- Stiffens the back plate of a band saw's head between a rib and the drive wheel, so that band tension tilts the wheel less.
- Datum: the corner where the rib's outer face meets the plate's rear face; x outwards along the plate, depth measured rearwards.
- Plate: 12 mm thick, up to 483 mm wide here. Rib: 56 mm deep.
- The wheel's axis crosses the plate at x 188 mm; this part lies 158 mm to one side of it.
- The band pulls the wheels together with 9 kN, 42 mm in front of the plate's rear face.
- A motor 164 mm across lies behind the plate, its axis at x 263 mm and 111 mm deep, at right angles to x.
- The frame is painted and stands in coolant mist. One per saw, 400 saws a year.

Because the band runs in front of the plate, its pull also bends the plate: 9 kN x 36 mm to the plate's middle = 324 N m. A strip on edge resists that with little steel. At 8 x 51 mm it has 8 x 51³ / 12 = 88,000 mm⁴ by itself, more than the 70,000 mm⁴ of the whole 12 mm plate.

It is laser cut from S235, the easy choice for welding, and is welded to plate and rib and painted with the frame.

- It is 51 mm deep against the rib's 56 mm, which leaves a 5 mm step for the weld.
- It reaches 162 mm out, most of the way to the wheel's axis, and ends short of the motor's side at x 181 mm.
- From 113 mm on it slopes down to a 9 mm toe. The plate so takes up the extra stiffness gradually, not at a 51 mm step where the weld ends.

The part in FreeCAD (millimetres):

```python
"""Drive gusset. Origin: the corner of rib and plate; outwards is -x, rearwards is -z."""

import FreeCAD as App
import Part
from FreeCAD import Vector

GUSSET_T = 8

length = -162
flat = -113
high = 51

points = [(0, 0), (length, 0), (length, -9), (flat, -high), (0, -high)]
outline = Part.makePolygon([Vector(x, 0, z) for x, z in points + points[:1]])

result = Part.Face(outline).extrude(Vector(0, GUSSET_T, 0))
Part.show(result)
```
